The cover of a steel instrument case slides forward into place, and its front edge must be guided up to the right height and then held there, even when a hand leans on it with 100 N. The part that does this is fixed under the front panel's top flange, which is 1.5 mm steel with a flat underside 22.5 mm deep. Measured from that flange's rear edge and underside, the closed cover's edge lies 1 mm behind and its underside 0.2 mm lower. Sideways, room ends 152 mm left of the middle, where a power supply's carrier lifts out, and 168 mm right of it, where a tongue on the cover begins. Cases are built at 3,000 a year.

A cover edge that arrives slightly low would butt against a flat shelf, so the support has to be a ramp as well as a shelf. I make it a strip of 1.5 mm DC01, laser cut with one shallow bend. The same steel as the panel lets it be spot welded there and powder coated with it.

The flat lap is 14 mm deep, for the welds. Behind it the strip slopes down at 8° for 10 mm. The bend starts 0.6 mm inside the flange's edge, so the slope has fallen just 0.2 mm where the closed cover rests. Its end lies 1.2 mm below the cover's underside and catches an edge that hangs that low.

With a weld in mid-lap, the cover bears 8.6 mm behind it: 100 x 8.6 = 860 N mm. Spread over 50 mm of strip, that is 46 MPa, which mild steel bears easily.

A length of 280 mm supports the middle of the cover and stays 12 mm clear of the carrier.

The part in CadQuery (millimetres):

```python
"""Cover ledge.

The origin is on the lap's upper face, at the middle of the line where the bend starts: 0.6 mm in front of the flange's rear edge, level with its underside. y runs to the rear, z up.
"""

import math
import cadquery as cq

PLATE = 1.5  # thickness of the strip, as of the front panel
BEND = 1  # inside radius
STRIP_LAP, STRIP_RAMP, STRIP_SLOPE, STRIP_R = 14, 10, 8, 3  # ledge and tongues: a spot-welded lap and a lead-in
LEDGE_L = 280  # under the panel's top flange; the cover's front edge lies on it


def bent(radius, angle, along=0):
    """The (y, z) point at an angle round the bend, then along the ramp."""
    a = math.radians(angle)
    return (
        radius * math.sin(a) + along * math.cos(a),
        -PLATE - BEND + radius * math.cos(a) - along * math.sin(a),
    )


length = LEDGE_L
t = PLATE

strip = (
    cq.Workplane("YZ", origin=(-length / 2, 0, 0))
    .moveTo(-STRIP_LAP, 0)
    .lineTo(0, 0)
    .threePointArc(bent(BEND + t, STRIP_SLOPE / 2), bent(BEND + t, STRIP_SLOPE))
    .lineTo(*bent(BEND + t, STRIP_SLOPE, STRIP_RAMP))
    .lineTo(*bent(BEND, STRIP_SLOPE, STRIP_RAMP))
    .lineTo(*bent(BEND, STRIP_SLOPE))
    .threePointArc(bent(BEND, STRIP_SLOPE / 2), (0, -t))
    .lineTo(-STRIP_LAP, -t)
    .close()
    .extrude(length)
    .faces("<Y or >Y")
    .edges("not |X")
    .fillet(STRIP_R)
)

result = strip
```
